The outer winding of a transformer coil is heavy copper strip that tends to spring open at its ends until varnish and resin hold it. One band is needed round each end. The winding measures 255.5 x 181 outside, with corners of radius 50, and is 212 high. Tap loops leave its front; the nearest edge of one is 32 below the winding's top. Neighbouring coils stand 9 apart with a 3 mm insulating sheet midway, and casting resin must still flow between. It runs at about 125 °C; 1800 bands a year.

The band must grip, insulate and stay thin. Glass tape, wound on under tension, does this without a buckle or a joint, and the later varnish bonds it to the strip. A metal band would form a shorted turn round the core's leg.

Between a coil and the middle sheet there is (9 − 3)/2 = 3 mm. The band is 1 thick, which leaves 2 for the resin to pass.

It is 19 high and ends flush with the winding's end. That keeps it 13 clear of the nearest tap loop, so the loops, drawn out during winding, can be brazed after banding. The band follows the winding's corners, with an outside radius of 51.

The model, in OpenSCAD:

```openscad
// Coil band.

$fn = 192;

LEG_W = 85;
STACK = 150;
WEDGE_T = 2;
FORMER_T = 2;
FORMER_R = 4;
SECONDARY_T = 19.5;
BARRIER_T = 1.5;
SHIELD_T = 0.5;
PRIMARY_T = 21;
BAND_T = 1;
BAND_H = 19;
BAR_T = 3;
LEAD_T = 2;
LEAD_PAD_T = 1;
TAIL_T = 0.5;
SECONDARY_AT = WEDGE_T + FORMER_T;
INNER_BARRIER_AT = SECONDARY_AT + SECONDARY_T;
SHIELD_AT = INNER_BARRIER_AT + BARRIER_T;
OUTER_BARRIER_AT = SHIELD_AT + SHIELD_T;
PRIMARY_AT = OUTER_BARRIER_AT + BARRIER_T;
BAND_AT = PRIMARY_AT + PRIMARY_T;
SHIELD_BULGE = 2 * BAR_T;
PRIMARY_BULGE = SHIELD_BULGE + TAIL_T + LEAD_T + LEAD_PAD_T;

// A turn at the distance out from the leg, which stands off by bulge over the leads at the front.
module coil_outline(out, bulge) {
    r = FORMER_R + out - WEDGE_T;
    translate([bulge / 2, 0])
        offset(r = r)
            square([STACK + 2 * out + bulge - 2 * r, LEG_W + 2 * out - 2 * r], center = true);
}

start = BAND_AT;
build = BAND_T;
bulge = PRIMARY_BULGE;
height = BAND_H;

linear_extrude(height = height, center = true)
    difference() {
        coil_outline(start + build, bulge);
        coil_outline(start, bulge);
    }
```
